A rider's left toe works a motorcycle gearbox through this lever and a rod.

- Pivot: a bought composite bush, 15 mm bore, 17 mm outside, 15 mm long, pressed in and turning with the lever between two faces 15.3 mm apart.
- Toe peg: 16 mm across, pointing outboard, its axis 118.5 mm ahead of the pivot and 13 mm below it. An M6 countersunk screw holds it from inboard. Small feet need a second place nearly 20 mm closer.
- Rod: its end is held by an M6 screw, below the pivot, and must fit on either face of the lever. The rod moves 6 mm each way, which should be 15 to 25 mm at the toe. Some riders will want a longer throw.
- Toe load: 150 N, up or down.
- Rain and salt; gold; light.
- 600 a year.

With the toe peg 119 mm from the pivot, a 41 mm rod arm turns 6 mm into 17 mm at the toe. Further holes at 33 and 25 mm give 22 and 29 mm for riders who want more. All three are tapped M6 right through, so the rod end fits either face.

The lever is one piece of 6061-T6, milled from bar and anodised. The arms are 8 mm thick. Only the hub is 15 mm, the full length of the bush, and it leaves 0.3 mm of end play. Its 25 mm diameter keeps a 4 mm wall round the pressed bush; the bore is masked in the bath to hold its fit.

The long arm is slimmest about 33 mm ahead of the pivot, 10 mm deep. There 150 N makes 12.8 Nm and about 95 MPa, against 240 MPa yield.

The two toe holes are countersunk on the inner face, and the tip's 8 mm radius matches the toe peg.

The model, in FreeCAD:

```python
"""Shift lever. The crank's holes are tapped through: the rod end fits on either face."""

import FreeCAD as App
import Part
from FreeCAD import Vector
from math import asin, atan2, copysign, cos, hypot, pi, radians, sin

EDGE = 0.8  # chamfer round the outer face and the hub's inboard end
CLEAR = {5: 5.5, 6: 6.6, 8: 8.5}  # clearance holes
SINK = 2.24  # a countersunk head, in screw diameters
LEVER_T, HUB_T, HUB_R, TIP_R = 8, 15, 12.5, 8
BUSH_D = 17
HUB = (0, 0, HUB_R)
SHIFT_TOES = [(-118.5, -13), (-100, -8)]
CRANK_ANGLE, CRANK_RADII = 19.5, (25, 33, 41)
CRANK_HOLES = [(-r * sin(radians(CRANK_ANGLE)), -r * cos(radians(CRANK_ANGLE))) for r in CRANK_RADII]
SHIFT_LEVER = [HUB, (-33, 14.5, -20), (-85, 6.5, -12), (*SHIFT_TOES[1], TIP_R), (*SHIFT_TOES[0], TIP_R), (-85, -76, -60),
               (-23, -22.5, -7), (*CRANK_HOLES[-1], 7), (10.5, -21, -10)]


def belt(circles):
    """The outline of a belt that runs round the circles."""
    following = circles[1:] + circles[:1]
    runs = []
    for (x, y, r), (u, v, s) in zip(circles, following):
        a = atan2(v - y, u - x) + asin((r - s) / hypot(u - x, v - y))
        runs.append((a, Vector(x + r * sin(a), y - r * cos(a), 0), Vector(u + s * sin(a), v - s * cos(a), 0)))
    edges = []
    for (a, start, end), (b, onward, _), (u, v, s) in zip(runs, runs[1:] + runs[:1], following):
        # heading halfway round the arc; a negative radius turns clockwise
        m = a + ((b - a) % copysign(2 * pi, s)) / 2
        middle = Vector(u + s * sin(m), v - s * cos(m), 0)
        edges.append(Part.LineSegment(start, end).toShape())
        edges.append(Part.Arc(end, middle, onward).toShape())
    return Part.Wire(edges)


# The outer face lies at z = 0; the hub stands out inboard.
hub = Part.makeCylinder(HUB_R, HUB_T - LEVER_T, Vector(0, 0, -HUB_T))
hub = hub.makeChamfer(EDGE, [e for e in hub.Edges if e.CenterOfMass.z < -HUB_T + EDGE])

lever = Part.Face(belt(SHIFT_LEVER)).extrude(Vector(0, 0, -LEVER_T))
lever = lever.makeChamfer(EDGE, [e for e in lever.Edges if e.CenterOfMass.z > -EDGE])
lever = lever.fuse(hub).removeSplitter()

lever = lever.cut(Part.makeCylinder(BUSH_D / 2, HUB_T, Vector(0, 0, -HUB_T)))
for x, y in CRANK_HOLES:
    lever = lever.cut(Part.makeCylinder(6 / 2, LEVER_T, Vector(x, y, -LEVER_T)))

# the toes' screws go in from the inboard face
head_r = 6 * SINK / 2
for x, y in SHIFT_TOES:
    lever = lever.cut(Part.makeCylinder(CLEAR[6] / 2, LEVER_T, Vector(x, y, -LEVER_T)))
    lever = lever.cut(Part.makeCone(head_r, 0, head_r, Vector(x, y, -LEVER_T)))

result = lever
Part.show(result)
```
